Each time a drone is rigged, a carbon tube is pushed across its fuselage to hold the rear of both wings. It needs a guide that stays in the fuselage.
- The tube is ground to 19.85 mm, +0/−0.04, with chamfered ends. It must slide by hand and rattle as little as possible.
- From the centreline, the wing roots' faces are at ±177.2 mm. The guide may not stand out past them.
- It is carried by 4 mm plywood walls centred at ±102 mm and 9 mm plywood ribs centred at ±170.9 mm. Their holes will be cut to suit the guide, and it is bonded in.
- Each wing loads it with about 150 N, up or down.
- Damp, dust, and hundreds of insertions.
- 150 a year.

A plain tube does the whole job, so I look for one sold by the metre. Phenolic paper tube with a bore of exactly 20 mm gives the joiner 0.15 to 0.19 mm of play. It takes epoxy well, is smooth enough to slide on, and doesn't corrode against carbon as aluminium would. But the bore of rolled tube varies by about 0.1 mm either way, which makes the play 0.05 to 0.29 mm. So each length is tried with a joiner of the full 19.85 mm before it is bonded in, and one that binds or rattles badly is put aside.

A wall of 1 mm is enough, because the plywood backs the tube where the load comes in: 150 N on 20 x 9 mm is 0.8 MPa. The outside is then 22 mm.

It is sawn to 354.4 mm, flush with both root faces. In one piece from root to root, it keeps the two ends in line and leaves no edge inside for the joiner to catch on.

The part in OpenSCAD (millimetres):

```openscad
// Rear centre sleeve. It lies along z, from the left root face at z = 0; the fuselage's centreline is at z = 177.2.

$fn = 96;

wing_root = [406, 178, 70];
root_gap = 0.8;
rear_bore = 20;  // bore of the sleeve
sleeve_wall = 1;
wing_face = wing_root[1] - root_gap;
eps = 0.01;

sleeve_d = rear_bore + 2 * sleeve_wall;
sleeve_length = 2 * wing_face;

module tube(outside, inner, length) {
    difference() {
        cylinder(d = outside, h = length);
        translate([0, 0, -eps])
            cylinder(d = inner, h = length + 2 * eps);
    }
}

tube(sleeve_d, rear_bore, sleeve_length);
```
